- Job: an overhead beam on a slewing mast. A roller chain runs inside it from a hoist at its tail to an idler at its nose, then down to the load arm.
- Datum: swing axis, and the beam's underside.
- Foot plate: under the beam, from 131 behind to 174 ahead.
- Idler: 60 wide, 73 across its teeth, on a 20 mm axle 665 ahead and 120 up. The chain is 36 wide and leaves forward and down.
- Hoist: its frame, 60 wide, hangs inside the tail on three M12 bolts at 184, 223 and 262 behind, 128 up. Shims fill what is left at the sides. The housing's top is 106 up and its front wall 141 behind.
- Chain pull: 6.8 kN working, 17.2 kN if the drive stalls. It enters the hoist about 45 up.
- Indoors. Yearly number: 40.

A closed tube covers the chain while it carries the pull. I use 178 × 76 × 6 in S355, 989 long. Its inside width of 64 takes the 60 mm idler and the hoist frame with 2 mm shims.

Both strands of the chain press the idler down, with up to 7.4 kN. At the foot's front edge that gives 7.4 kN × 491 mm / 119 000 mm³ = 31 MPa.

The tail is milled away up to 108, from its end to 134 behind the axis, so it clears the housing by 2 above and 7 in front. Only 70 mm of height is left there, with rounded inner corners. The chain's pull passes 107 mm below that section's middle: 0.73 kN m / 13 300 mm³ = 55 MPa of bending, and about 140 at stall. The hoist's weight adds to both.

The nose has a sloping undercut. After welding, the bolt holes are drilled 12.5, close to the screws, and the axle's holes are reamed in line.

CAD program (build123d, mm):

```python
"""Boom."""

from build123d import *

BOOM_H, BOOM_W, BOOM_R, BOOM_X0, BOOM_X1 = 178, 76, 12, -286, 703
BOOM_WALL = 6
TAIL_X, TAIL_Z, TAIL_R = -134, 108, 12  # the tail is cut away over the hoist
CHIN_X, CHIN_Z = 590, 102  # undercut of the nose
TAIL_BOLTS, TAIL_BOLT_Z = [-223 + k * 39 for k in (-1, 0, 1)], 128
TAIL_HOLE = 12.5
NOSE_X, NOSE_Z = 665, 120
SHAFT = 20
CUT = Mode.SUBTRACT
XP = (1, 0, 0)
YP = (0, 1, 0)


def box_section(w, h, wall, r, plane):
    with BuildSketch(plane) as section:
        RectangleRounded(w, h, r)
        RectangleRounded(w - 2 * wall, h - 2 * wall, r - wall, mode=CUT)
    return section.sketch


with BuildPart() as boom:
    extrude(box_section(BOOM_W, BOOM_H, BOOM_WALL, BOOM_R, Plane((BOOM_X0, 0, BOOM_H / 2), YP, XP)), BOOM_X1 - BOOM_X0)
    with BuildSketch(Plane.XZ):
        with Locations((BOOM_X0, 0)):
            RectangleRounded(2 * (TAIL_X - BOOM_X0), 2 * TAIL_Z, TAIL_R)
        Polygon((CHIN_X, 0), (BOOM_X1, 0), (BOOM_X1, CHIN_Z), align=None)
        with Locations(*[(x, TAIL_BOLT_Z) for x in TAIL_BOLTS]):
            Circle(TAIL_HOLE / 2)
        with Locations((NOSE_X, NOSE_Z)):
            Circle(SHAFT / 2)
    extrude(amount=BOOM_W, both=True, mode=CUT)

result = boom.part
```
